A light bench centrifuge needs extra weight low down, so that an uneven load doesn't make it walk. Design that weight: at least 0.30 kg, 30,000 a year.

Sizes in mm from the rotor's axis at the bench, x forward, z up:
- It rests on ribs of the plastic base at z 5.8. Solder pins of the circuit board reach down to z 10.9.
- The base's inner lip leaves an egg-shaped room, 55 back, 86 forward and 59 to each side. Posts for the latch stand from x 72 forward.
- It must pass round towers 11 across at (-22, ±43) and (54, ±20), and board posts 6.5 across at (33, ±22).
- Posts 6.4 across, for 2.9 mm screws with 9 mm washers, stand at (-40, 0) and (10, ±45) and end at z 9.4.
- Drain holes 4 across at (33, -51.8) and (72, 0) stay open.
- Spilled water may reach it.

With 5 mm of height, weight has to come from area and density. A flat steel plate does it: about 106 cm² × 0.4 cm × 7.85 g/cm³ ≈ 0.33 kg, and its top at z 9.8 stays 1.1 mm under the solder pins. It is pierced and blanked from S235 sheet, then zinc plated against spills.

The outline is an egg, 53 mm back, 66 mm forward and 57 mm to each side, which ends short of both drains. The rear towers pass through 12.5 mm holes. The front towers stand so near the edge that a closed hole would leave a web under 2 mm wide, less than the plate's thickness, and it would tear in punching. So these two holes run out through the front edge as slots, with their corners rounded to 1.5 mm.

The three screw holes are 7 mm, wide enough for the posts and narrow enough for the washers to hold the plate.

The part in build123d (millimetres):

```python
"""Ballast. Its underside is at z 0 here, and at z 5.8 in the centrifuge."""

import math
from build123d import *

TOWERS = [(-22, 43), (-22, -43), (54, 20), (54, -20)]
TAB_X = 33
BALLAST_ROW, BALLAST_T = (5.8, 53, 66, 57), 4
BALLAST_SCREWS = [(-40, 0), (10, 45), (10, -45)]
BOARD_SCREWS = [(0, 22), (0, -22)]  # on the board
BOARD_POSTS = [(TAB_X + x, y) for x, y in BOARD_SCREWS]


def egg(z, rear, front, half, inset=0, full=3.5):
    """A section: half an ellipse in front, a fuller curve behind."""
    points = []
    for k in range(32):
        c, s = -math.cos(k * math.pi / 16), -math.sin(k * math.pi / 16)
        n, reach = (2, front) if c > 0 else (full, rear)
        r = (abs(c) ** n + abs(s) ** n) ** (-1 / n)
        points.append((r * c * (reach - inset), r * s * (half - inset), z))
    return Face(Wire([Edge.make_spline(points, periodic=True, parameters=list(range(33)))]))


rear, front, tower_hole = TOWERS[:2], TOWERS[2:], 12.5
with BuildPart() as ballast:
    with BuildSketch() as plan:
        add(egg(0, *BALLAST_ROW[1:]))
        with Locations(*[(x + 10, y) for x, y in front]):
            SlotCenterToCenter(20, tower_hole, mode=Mode.SUBTRACT)
        fillet(plan.vertices().filter_by(lambda v: v.X > front[0][0] + 0.5 and abs(v.Y) > 1), 1.5)
    extrude(amount=BALLAST_T)
    for places, d in ((rear, tower_hole), (BALLAST_SCREWS, 7), (BOARD_POSTS, 8)):
        with Locations(*places):
            Hole(d / 2)

result = ballast.part
```
